- Holds a small laser scanner at the front of a floor robot and lets it be aimed a few degrees left or right.
- Datum: two level seats, 74 mm apart across the robot, each 14 mm across with an M4 thread. The floor of the base lies 14 mm below them.
- Scanner: 50 x 50 mm base, four M3 threads from below on a 40 mm square, 130 g. Its window spans 35 to 58 mm above its base.
- It looks out through a slot 18 mm high, centred 49 mm above the seats.
- Vibration from driving, some damp.
- 1,500 a year.

The window's middle is 46.5 mm above the scanner's base and the slot's is 49 mm above the seats. A flat 2 mm plate between them brings the two within half a millimetre, so no fold is needed. With only 130 g to carry, 2 mm steel is ample, and a laser-cut blank needs no tool. It is tumbled and zinc plated.

The middle is 50 x 52 mm to back the scanner's whole base. A 20 mm wide tongue reaches 8 mm past each seat's screw. The scanner's screws go in from below, where the 14 mm of space clears their heads, so scanner and plate are joined first and fitted as one.

Both M4 holes are slots 7.5 mm long, running fore and aft. Moved opposite ways by 1.75 mm at 37 mm from the middle, they turn the scanner 2.7 degrees either way.

CAD program (FreeCAD, mm):

```python
"""Scanner bracket. Slots let the scanner be aimed."""

import FreeCAD as App
import Part
from FreeCAD import Vector

SCANNER_FEET = [(-241, -37), (-241, 37)]
SHEET_T = 2
SCANNER_HOLES = (20, 20)


def both(x, y):
    """The four mirror images of a point."""
    return [(sx * x, sy * y) for sx in (1, -1) for sy in (1, -1)]


def rounded_plate(width, height, radius):
    """A sheet centred on the origin, with rounded corners."""
    plate = Part.makeBox(width, height, SHEET_T, Vector(-width / 2, -height / 2, 0))
    corners = [e for e in plate.Edges if e.BoundBox.ZLength > SHEET_T / 2]
    return plate.makeFillet(radius, corners)


def slot(length, width, x, y):
    """A slot along x through the sheet, centred on a point."""
    r = width / 2
    a = length / 2 - r
    wire = Part.Wire([
        Part.LineSegment(Vector(x - a, y - r, 0), Vector(x + a, y - r, 0)).toShape(),
        Part.Arc(Vector(x + a, y - r, 0), Vector(x + a + r, y, 0), Vector(x + a, y + r, 0)).toShape(),
        Part.LineSegment(Vector(x + a, y + r, 0), Vector(x - a, y + r, 0)).toShape(),
        Part.Arc(Vector(x - a, y + r, 0), Vector(x - a - r, y, 0), Vector(x - a, y - r, 0)).toShape(),
    ])
    return Part.Face(wire).extrude(Vector(0, 0, SHEET_T))


y = SCANNER_FEET[1][1]
part = rounded_plate(50, 52, 4).fuse(rounded_plate(20, 2 * y + 16, 4)).removeSplitter()
for sy in (-y, y):
    part = part.cut(slot(7.5, 4.5, 0, sy))
for hx, hy in both(*SCANNER_HOLES):
    part = part.cut(Part.makeCylinder(1.7, SHEET_T, Vector(hx, hy, 0)))

result = part
Part.show(result)
```
